Job: close the underside of a micro servo, support its circuit board and hold its lead. Datum: the servo's base (height 0) and output axis (x 0, motor toward +x); millimetres.
- Meets a 22.5 × 12 shell, x −6 to 16.5, at height 5.2. Four of that shell's ribs, 0.8 wide, reach down to 2.9: two at x 7.5 on the long sides, two at the lead end near y ±3.
- Board 13.8 × 9.8 × 0.8, x −4.9 to 8.9, underside at 1.9; its two corners at the lead end are cut away 1.55 square, to pass the screw posts. Wires run beneath it.
- Motor 8 × 10, axis x 11.5, back at 2.9, with a bush 3 in diameter and 0.8 long on its axis and two tags 1.6 long at y ±3.
- Lead: three 1.1 cores side by side, leaving at the −x end under the joint. A pull must not reach the solder.
- Four 1 mm screws, 1.25 from the sides, heads 1.8 × 0.5. The base stands flat on a pocket floor, so nothing may protrude.
- Quantity: 200,000 a year.

The cover is a shallow tray moulded in PA6, with a 0.9 mm floor and walls of 0.9 mm that thin to 0.85 beside the motor and about 0.6 at the screws.

Each corner has a notch 2.3 mm square and 0.6 mm deep, so the 0.5 mm screw heads stay 0.1 mm inside the base. Solid material above the notches takes the clamping force.

Steps at the lead end and two side ledges carry the board at 1.9 mm, which leaves 1 mm under it for wires. The ledges sit below the other shell's side ribs, so the board is trapped there. Behind the motor, two corner steps and a rib end at 2.7 mm, 0.2 mm clear of its back; the rib also stops the end of the board.

The lead's slot is 3.4 × 1.1 mm and open at the joint, so the soldered lead is laid in rather than threaded. A bead 0.25 mm high squeezes the 1.1 mm cores to 0.85 mm against the shell above. The rim is chamfered to guide board, ribs and motor.

The model, in CadQuery:

```python
"""Bottom cover."""

from math import atan2, degrees, radians, sqrt, tan
import cadquery as cq

DRAFT = 0.5
LENGTH = 22.5
WIDTH = 12
AXIS_FROM_END = 6
CASE_X = LENGTH / 2 - AXIS_FROM_END
CABLE_END, MOTOR_END = -AXIS_FROM_END, LENGTH - AXIS_FROM_END
LOW_SEAM, TOP_SEAM = 5.2, 15.8
CORNER_R, EDGE_R, SEAM_BREAK = 0.7, 0.15, 0.1
WALL = 0.9
LEAD_IN = 0.3
DECK_Z = TOP_SEAM - WALL
MOTOR_PLAY = 0.15
BAY_END = 10.6
RIB_T = 0.7
SIDE_RIB_X = 7.5
NOTCH, NOTCH_DEPTH = 2.3, 0.6
SLOT_W, SLOT_H = 3.4, 1.1
STEP, LEDGE_T, LEDGE_W, BACKSTOP_W = 3.1, 1.1, 0.8, 3
GRIP_W, GRIP_H, GRIP_ANGLE = 0.4, 0.25, 70  # the bead that relieves the lead
BACK_PLAY = 0.2  # behind the motor and round the board
SCREW_INSET, POST, GROOVE_W, GROOVE_L = 1.25, 2.5, 1.25, 2
SCREW_HOLE_D = 1.1
SCREWS = [(x, y) for x in (CABLE_END + SCREW_INSET, MOTOR_END - SCREW_INSET) for y in (SCREW_INSET - WIDTH / 2, WIDTH / 2 - SCREW_INSET)]
MOTOR_X = 11.5
MOTOR_D = 10
MOTOR_FLATS = 8
MOTOR_L = 12
MOTOR_BACK = DECK_Z - MOTOR_L
BOARD_L = 13.8
BOARD_Z = 1.9
BOARD_END = -4.9


def at_height(z, x=0, y=0):
    return cq.Workplane("XY", origin=(x, y, z))


def corner_blocks(size, z, height, where=SCREWS):
    """Square blocks that reach size in from the case's corners, rounded about the screws."""
    corners = [(CABLE_END if x < 0 else MOTOR_END, WIDTH / 2 * (1 if y > 0 else -1)) for x, y in where]
    return (
        at_height(z)
        .pushPoints(corners)
        .rect(2 * size, 2 * size)
        .extrude(height)
        .edges("|Z")
        .fillet(size - SCREW_INSET)
    )


def board_outline(z, play=0):
    """The room from the cable end to the motor, between the screw posts."""
    end_x, side_y = CABLE_END + WALL + play, WIDTH / 2 - WALL - play
    post_x, post_y = CABLE_END + POST + play, WIDTH / 2 - POST - play
    screw_x, screw_y = CABLE_END + SCREW_INSET, WIDTH / 2 - SCREW_INSET
    mid = (POST + play - SCREW_INSET) / sqrt(2)
    return (
        at_height(z)
        .moveTo(BAY_END - play, -side_y)
        .lineTo(BAY_END - play, side_y)
        .lineTo(post_x, side_y)
        .lineTo(post_x, screw_y)
        .threePointArc((screw_x + mid, screw_y - mid), (screw_x, post_y))
        .lineTo(end_x, post_y)
        .lineTo(end_x, -post_y)
        .lineTo(screw_x, -post_y)
        .threePointArc((screw_x + mid, mid - screw_y), (post_x, -screw_y))
        .lineTo(post_x, -side_y)
        .close()
        .val()
    )


def board_bay(depth, play, end_play):
    """The board's room, from the lower seam down."""
    outlines = [board_outline(LOW_SEAM, play), board_outline(LOW_SEAM - depth, end_play)]
    return cq.Workplane(obj=cq.Solid.makeLoft(outlines, True))


def motor_bay(depth, grow, taper):
    """The motor's outline, narrowing from the lower seam down."""
    flats = at_height(LOW_SEAM, MOTOR_X).rect(MOTOR_FLATS + 2 * grow, 2 * MOTOR_D).extrude(-depth, taper=taper)
    return at_height(LOW_SEAM, MOTOR_X).circle(MOTOR_D / 2 + grow).extrude(-depth, taper=taper).intersect(flats)


def screw_holes(narrow_z, wide_z):
    """The four clearance holes, drafted toward the shell's open side."""
    depth = wide_z - narrow_z
    hole = cq.Solid.makeCone(SCREW_HOLE_D / 2, SCREW_HOLE_D / 2 + depth * tan(radians(DRAFT)), depth)
    return at_height(narrow_z).pushPoints(SCREWS).eachpoint(lambda loc: hole.moved(loc))


def inside(height):
    """Limits the steps and ribs to the inside of the walls."""
    return at_height(WALL, CASE_X).rect(LENGTH - WALL, WIDTH - WALL).extrude(height)


cover = (
    at_height(LOW_SEAM, CASE_X)
    .placeSketch(cq.Sketch().rect(LENGTH, WIDTH).vertices().fillet(CORNER_R))
    .extrude(-LOW_SEAM, taper=DRAFT)
    .faces("<Z")
    .edges()
    .fillet(EDGE_R)
    .faces(">Z")
    .edges()
    .chamfer(SEAM_BREAK)
    .cut(corner_blocks(NOTCH, 0, NOTCH_DEPTH))
)

bay_depth = LOW_SEAM - WALL
cover = cover.cut(board_bay(bay_depth, 0, bay_depth * tan(radians(DRAFT))))
cover = cover.cut(motor_bay(bay_depth, MOTOR_PLAY, DRAFT))
# Two case screws pass so close to the motor that they run in open grooves
for x, y in SCREWS[2:]:
    toward = degrees(atan2(y, x - MOTOR_X))
    groove = (
        at_height(LOW_SEAM, x, y)
        .transformed(rotate=(0, 0, toward))
        .center(-GROOVE_L / 2, 0)
        .slot2D(GROOVE_L + GROOVE_W, GROOVE_W)
        .extrude(-bay_depth, taper=DRAFT)
    )
    cover = cover.cut(groove)

# The rim is chamfered for the board, the locating ribs and the motor
cover = cover.cut(board_bay(2 * LEAD_IN, -LEAD_IN, LEAD_IN))
cover = cover.cut(motor_bay(2 * LEAD_IN, MOTOR_PLAY + LEAD_IN, 45))

# Steps and ledges under the board
board_step = BOARD_Z - WALL
ledges = (
    at_height(WALL)
    .pushPoints([(SIDE_RIB_X, WIDTH / 2 - WALL), (SIDE_RIB_X, WALL - WIDTH / 2)])
    .rect(LEDGE_W, 2 * LEDGE_T)
    .extrude(board_step)
)
cover = cover.union(corner_blocks(STEP, WALL, board_step, SCREWS[:2]).union(ledges).intersect(inside(board_step)))

# Steps and a rib behind the motor; the rib also stops the board's end
motor_step = MOTOR_BACK - BACK_PLAY - WALL
backstop = (
    at_height(WALL, BOARD_END + BOARD_L + BACK_PLAY + RIB_T / 2)
    .rect(RIB_T, BACKSTOP_W)
    .extrude(motor_step)
)
cover = cover.union(corner_blocks(STEP, WALL, motor_step, SCREWS[2:]).union(backstop).intersect(inside(motor_step)))

# Slot of the lead, with a bead that squeezes its cores against the shell above
grip_top = GRIP_W / 2 - GRIP_H / tan(radians(GRIP_ANGLE))
lead_slot = (
    cq.Workplane("XZ", origin=(CABLE_END + WALL / 2, 0, LOW_SEAM - SLOT_H))
    .polyline([
        (-1.5 * WALL, SLOT_H),
        (-1.5 * WALL, 0),
        (-GRIP_W / 2, 0),
        (-grip_top, GRIP_H),
        (grip_top, GRIP_H),
        (GRIP_W / 2, 0),
        (1.5 * WALL, 0),
        (1.5 * WALL, SLOT_H),
    ])
    .close()
    .extrude(SLOT_W / 2, both=True)
)
cover = cover.cut(lead_slot)
cover = cover.cut(screw_holes(NOTCH_DEPTH, LOW_SEAM))

result = cover
```
